Needed: 14,400 pistons a year, 96 for each pipetting head. Each moves air to draw up to 200 µl into a tip.

Heights are from the top of the cylinder block. An O-ring, 3 mm inside with a 1 mm cord, lies in a seat 1.4 mm deep at that face, kept in by a plate 3.04 mm thick with a 3.3 mm hole for each piston; below the seat is a 3.4 mm bore, which ends 45.8 mm down at a spigot with a 2 mm air passage. One plate moves all 96. Its top is at 25.64 mm in the zero position, and it travels 29 mm up and 14 mm down from there. The plate has 3.2 mm holes with recesses 5.3 mm wide and 2 mm deep in its top, and a flat cap covers them. The drive gives about 3 N a piston. The seal must hold air over the whole upward stroke, and hole positions vary slightly between plate and block.

At 14,400 a year a headed wire pin beats turning: the head is formed without cutting, and centreless grinding gives the surface that the O-ring needs. Stainless steel suits the damp air above the samples.

A diameter of 3 mm displaces 7.07 mm² x 29 mm = 205 µl. The head, 5 mm wide and 1.95 mm thick, lies in the 2 mm recess under the cap with 0.05 mm of play. The shank has 0.1 mm a side in its 3.2 mm hole. Each piston can therefore shift sideways and centre in its own seal.

The length, 56.91 mm, is set at both ends of travel. Fully down, the nose stops 0.5 mm above the spigot. Fully up, it is 2.3 mm below the block's face, so the full diameter still passes through the seat. A taper 0.6 mm long on the nose leads it through the O-ring at assembly without cutting it.

The part in FreeCAD (millimetres):

```python
"""Piston. z = 0 is the end of its nose, 31.3 mm below the cylinder block's top in the zero position.

PISTON_LOW and PISTON_PLATE_Z are heights above the bench with the head raised; the block's top is at 460.8 there.
"""

import FreeCAD as App
import Part
from FreeCAD import Vector

P8 = 7.94
PISTON_D = 3
PISTON_LOW = 429.5
PISTON_PLATE_Z = (478.5, 478.5 + P8)
PISTON_HEAD = 1.95

top, r = PISTON_PLATE_Z[1] - PISTON_LOW - 0.03, PISTON_D / 2
nose = Part.makeCone(r - 0.3, r, 0.6)
shank = Part.makeCylinder(r, top - PISTON_HEAD - 0.6, Vector(0, 0, 0.6))
head = Part.makeCylinder(2.5, PISTON_HEAD, Vector(0, 0, top - PISTON_HEAD))
piston = nose.multiFuse([shank, head]).removeSplitter()

result = piston
Part.show(result)
```
